A transformer coil wound on a 1.5 mm paper tube slips over an earthed steel core leg, and this part must take up the gap at the leg's front and rear so that the coil can't shift or rattle. Measured from the tube's lower end, the gap is 254 mm high, a steel clamp crosses above it at 287 mm, and its depth is 5 mm give or take 0.5 mm; it is filled at two places on each face, centred 26 mm either side of the leg's centreline, where the tube is flat out to 40 mm. The coil weighs about 11 kg and sees a 2 g jolt on the truck, the winding may average 190 °C in a class 220 insulation system, everything is varnished and baked after fitting, and 16,000 pieces are needed a year.

The gap varies by 1 mm in all, so a plain strip would be loose in one coil and too thick for the next. Two of these wedges, laid slope to slope, make a parallel packing of adjustable thickness. Each tapers from 4 to 1.6 mm over 210 mm, so 87.5 mm of travel changes the pair by 1 mm. At 5 mm they overlap by 157.5 mm; at 4.5 mm the driven one would reach 306 mm, past the clamp, and its end is trimmed.

The slope is about 0.65 degrees, far too shallow for the wedge to slide back, and varnish then bonds it. The jolt is 11 x 9.81 x 2 = 216 N, only 0.03 MPa over two pairs, so fit matters more than strength.

The material is a high-temperature glass-polyester laminate. Metal would bring earth right up to the paper tube. The taper is already in the strip, so each wedge is one 25 mm saw cut across it. That width stays on the flat of the tube.

The part in OpenSCAD (millimetres):

```openscad
// Coil wedge.

$fn = 96;

WEDGE_W = 25;
WEDGE_L = 210;
WEDGE_TIP = 1.6;
WEDGE_HEEL = 4;
WEDGE_SECTION = [[0, 0], [WEDGE_HEEL, 0], [WEDGE_TIP, WEDGE_L], [0, WEDGE_L]];

// Two make a folding pair: one is bonded in the tube, the other is driven down behind it until tight and trimmed.
// Its travel takes up 0.5 more or less of gap on each face of the leg.
module wedge() {
    rotate([90, 0, 90])
        linear_extrude(height = WEDGE_W, center = true)
            polygon(WEDGE_SECTION);
}

wedge();
```
